The operator sets a cutting wire's tension by hand with this part, which runs on an upright M12 steel rod and carries a coil spring. Heights are from the spring's lower end. The spring is 22 inside and 30 outside, 96 long when tight, and pushes with 297 N. A screw head on the sprung slide reaches down to 84; if the slide is forced down it must be stopped after 30, before the coils close up at 56. Below, a fixed nut has its top at −83, and at least 50 of downward travel is needed to slacken the wire. A wheel runs 34 from the rod's axis. The setting mustn't creep with vibration. 24 a year.

It is turned from brass, which runs on a steel rod without seizing. The knurled head is 35 across, easy to grip and still 16 clear of the wheel. Turning it under 297 N takes roughly 0.2 × 12 × 297 = 0.7 N m, or 40 N at the rim, so no tool is needed. At 32 long the head leaves 51 of travel above the fixed nut.

A nose of 21 guides the spring from inside with 0.5 all round. It is 54 long, so the slide's screw head lands on it after exactly 30, with the spring still 66 long.

Only the lower 25 of the bore is threaded, about two diameters; the rest is opened to 13 to run free. A cross-tapped M6 hole in the head takes a nylon-tipped screw, which drags on the rod and holds the setting.

The part in CadQuery (millimetres):

```python
"""Spring nut. Knurled; its long nose guides the spring."""

import cadquery as cq

CLEAR = {3: 3.4, 4: 4.5, 5: 5.5, 6: 6.6, 8: 9, 10: 11, 12: 13}
TENSION_RANGE = [-30, 0]  # from slack to taut
SPRING_FITTED = 96  # 297 N at 12.4 N/mm: the weight of slide and wheel, and 250 N in the wire
SPRING_NUT = (35, 32)  # it goes down by 51: 21 unload the spring to the slide's weight, and 30 lower the wheel
SPRING_GUIDE = (21, SPRING_FITTED + TENSION_RANGE[0] - 12)
SPRING_NUT_THREAD = 25
SPRING_NUT_LOCK_Z = -20

# Threads are drawn at their major diameter.
lock_hole = (
    cq.Workplane("YZ", origin=(SPRING_NUT[0] / 2, 0, SPRING_NUT_LOCK_Z))
    .circle(6 / 2)
    .extrude(-13)
)

nut = (
    cq.Workplane("XY", origin=(0, 0, -SPRING_NUT[1]))
    .circle(SPRING_NUT[0] / 2)
    .extrude(SPRING_NUT[1])
    .faces(">Z")
    .workplane()
    .circle(SPRING_GUIDE[0] / 2)
    .extrude(SPRING_GUIDE[1])
    .faces("<Z or >Z")
    .edges()
    .chamfer(1)
    .faces(">Z")
    .workplane()
    .hole(12)
    .faces(">Z")
    .workplane()
    .hole(CLEAR[12], SPRING_GUIDE[1] + SPRING_NUT[1] - SPRING_NUT_THREAD)
    .cut(lock_hole)
)

result = nut
```
